The load disc of a warehouse robot is turned by a reducer that hangs under a 15 mm plate, with its shaft pointing up through a 42 mm hole. Design the pinion on that shaft. Heights are from the reducer's face, which lies against the plate's underside.

- Shaft: 20 mm, 40 mm long, with a 6 × 6 × 32 parallel key, an M5 thread in its end and a 25 mm collar up to height 5.
- Ring gear: module 2.5, 20°, 140 teeth, from 21 to 41; centre distance 210 mm.
- The disc's underside is at 51.
- Peak torque 80 N m, in both directions, with frequent starts and stops.
- The mesh runs open and is greased at service.
- 300 pieces a year.

The centre distance leaves 28 teeth. At 80 N m they carry 80/0.035 = 2.3 kN, which bends a tooth with about 130 MPa. Each of these teeth meets the ring gear five times per turn of the disc, in both directions and with only occasional grease. So the pinion is 16MnCr5, turned, hobbed and case hardened.

The teeth run from 20 to 42, 1 mm past the ring gear at each end, so small height errors don't shorten the contact. Below them a 36 mm hub reaches down to the shaft's collar. It passes the 42 mm hole with 3 mm to spare all round.

The bore has a 6 mm keyway. A 27 mm recess in the top has its floor at 40.5, half a millimetre past the shaft's end, so an end washer clamps the pinion and not the shaft. A 25 × 1.5 washer lies flush there, and its screw head stays below the disc.

The part in build123d (millimetres):

```python
"""Slew pinion."""

import collections
import math
from build123d import *

Unit = collections.namedtuple("Unit", "frame flange pilot shaft shaft_l key key_l bolt bolt_r bolt_angle length neck motor motor_l motor_pilot motor_shaft motor_bolt motor_bolt_r ratio")
DISC_UNIT = Unit(80, 0, 60, 20, 40, 6, 32, 6, 35, 45, 153, 64, 60, 125, 50, 14, 5, 35, 35)
KEYWAY_DEPTH = {5: 2.3, 6: 2.8}
SHAFT_COLLAR = 5
PLATE_Z = 197
MODULE, BACKLASH = 2.5, 0.1
SLEW_PINION_TEETH = 28
SLEW_TEETH_Z = (218, 238)
PINION_HUB_WALL = 8
PINION_RECESS_D = 27


def polar(r, angle):
    return (r * math.cos(math.radians(angle)), r * math.sin(math.radians(angle)))


def spots(frame, points, z=0):
    return [frame * Pos(x, y, z) for x, y in points]


SIDES = (-1, 1)
HERE = Location()


def half_section(points):
    with BuildSketch(Plane.XZ) as section:
        Polygon(*points, align=None)
    return section.sketch


def eased(*points):
    """The (radius, z) corners of a turned section; a third number chamfers that corner."""
    out = []
    for before, corner, after in zip(points[-1:] + points, points, points[1:] + points[:1]):
        here = Vector(*corner[:2])
        out += [corner] if len(corner) == 2 else [tuple(here + (Vector(*p[:2]) - here).normalized() * corner[2])[:2] for p in (before, after)]
    return out


def blocks(points, length, width, z0, z1, frame=HERE, mode=Mode.ADD):
    with Locations(*spots(frame, points, (z0 + z1) / 2)):
        Box(length, width, abs(z1 - z0), mode=mode)


def gear_outline(teeth):
    """20 degree involute teeth, the first on +x."""
    pitch_r, pressure = MODULE * teeth / 2, math.radians(20)
    base_r, root_r, tip_r = pitch_r * math.cos(pressure), pitch_r - 1.25 * MODULE, pitch_r + MODULE

    def half(r):
        roll = math.acos(min(base_r / r, 1))
        return math.degrees((math.pi * MODULE / 2 - BACKLASH) / (2 * pitch_r) + math.tan(pressure) - pressure - math.tan(roll) + roll)
    foot_r, step = max(base_r, root_r), 360 / teeth
    with BuildLine() as tooth:
        for side in SIDES:
            ThreePointArc(*(polar(r, side * half(r)) for r in (foot_r, pitch_r, tip_r)))
            if foot_r > root_r:
                Line(polar(root_r, side * half(root_r)), polar(foot_r, side * half(foot_r)))
        ThreePointArc(*(polar(tip_r, k * half(tip_r)) for k in (-1, 0, 1)))
        ThreePointArc(*(polar(root_r, a) for a in (half(root_r), step / 2, step - half(root_r))))
    return Face(Wire([edge.rotate(Axis.Z, k * step) for k in range(teeth) for edge in tooth.edges()]))


def keyway(unit, z0, z1):
    """A DIN 6885 keyway in a hub."""
    depth = unit.shaft / 2 + KEYWAY_DEPTH[unit.key]
    blocks([(depth / 2, 0)], depth, unit.key, z0, z1, mode=Mode.SUBTRACT)


def pinion_floor(unit):
    """The end washer bears here, just past the shaft's end."""
    return unit.shaft_l + 0.5


def pinion_section(unit, teeth, gear_z, face_z):
    """The blank, measured from the reducer's face; it is 1 wider than its gear each way."""
    low, high, tip_r, bore_r = gear_z[0] - face_z - 1, gear_z[1] - face_z + 1, MODULE * (teeth / 2 + 1), unit.shaft / 2
    return eased((bore_r, SHAFT_COLLAR, 0.5), (bore_r + PINION_HUB_WALL, SHAFT_COLLAR, 1), (bore_r + PINION_HUB_WALL, low), (tip_r, low), (tip_r, high),
                 (PINION_RECESS_D / 2, high, 0.5), (PINION_RECESS_D / 2, pinion_floor(unit)), (bore_r, pinion_floor(unit)))


SLEW_PINION_SECTION = pinion_section(DISC_UNIT, SLEW_PINION_TEETH, SLEW_TEETH_Z, PLATE_Z)
unit = DISC_UNIT
section = SLEW_PINION_SECTION
teeth = SLEW_PINION_TEETH

with BuildPart() as wheel:
    revolve(half_section([(r + 1 if r > unit.shaft / 2 + PINION_HUB_WALL else r, z) for r, z in section]), Axis.Z)
    extrude(gear_outline(teeth), 60, dir=(0, 0, 1), mode=Mode.INTERSECT)
    keyway(unit, 0, pinion_floor(unit))

result = wheel.part
```
